At the end of its outward stroke a piston's 9 mm washer strikes this bumper with 55 N of thrust and about 0.023 J. Behind it is a rigid holder, whose flat face is 10.5 mm across with free room round it, and 1.6 mm in front of that face the 12 mm seat steps down to a 10 mm bore, whose mouth flares to 10.8 mm. The bumper must also press the parts behind it away from the piston, taking up 0.1 to 0.5 mm of tolerance, let air from the holder's edge reach the piston, even while the piston rests on it, and clear a 6 mm rod. A year's production takes 20,000.

One piece has to be a buffer, a spring and an air way, so it is moulded in urethane (TPU). It is a 9 mm disc, 2 mm thick, with a 6.6 mm hole that clears the rod.

Three lugs, 2 mm wide, reach out to 11.8 mm and stand on the seat's step. The step is 1.6 mm from the holder's face and the lugs are 2 mm thick, so it bends their tips back by 0.4 mm, past the edge of that face, and their spring pushes the parts behind away from the piston. The disc itself is smaller than the bore, so it reaches into it and meets the washer freely.

Air passes between the lugs. Once the piston rests on the disc, the area under it would be shut off from the air, so three vents, 1.2 mm wide and 0.3 mm deep, cross each face. They let the air press on the whole piston to start the return. Both faces are alike, so the bumper can't go in the wrong way round.

CAD program (build123d, mm):

```python
"""Rod bumper. Alike on both sides, and drawn free. The seat's shoulder springs its lugs back, by 0.1 to 0.5 over the stack's tolerances,
so that they keep the parts behind pressed away from the piston. The vents let the air reach the whole piston while it lies on the bumper."""

from build123d import *

SEAT_D = 12  # the seat on whose step the lugs stand
MOULDED_PLAY = 0.2
BUMPER_T = 2
BUMPER_D = 9
BUMPER_BORE = 6.6
BUMPER_LUGS = 3
BUMPER_LUG_W = 2
BUMPER_VENT_W = 1.2
BUMPER_VENT_DEPTH = 0.3

d = SEAT_D - MOULDED_PLAY
with BuildPart() as bumper:
    with BuildSketch():
        Circle(BUMPER_D / 2)
        with PolarLocations(d / 4, BUMPER_LUGS, 180 / BUMPER_LUGS):
            Rectangle(d / 2, BUMPER_LUG_W)
        Circle(d / 2, mode=Mode.INTERSECT)
    extrude(amount=BUMPER_T)
    Hole(BUMPER_BORE / 2)
    with Locations((0, 0, 0), (0, 0, BUMPER_T)):
        with PolarLocations(BUMPER_D / 2, BUMPER_LUGS):
            Box(BUMPER_D - BUMPER_BORE / 2, BUMPER_VENT_W, 2 * BUMPER_VENT_DEPTH, mode=Mode.SUBTRACT)

result = bumper.part
```
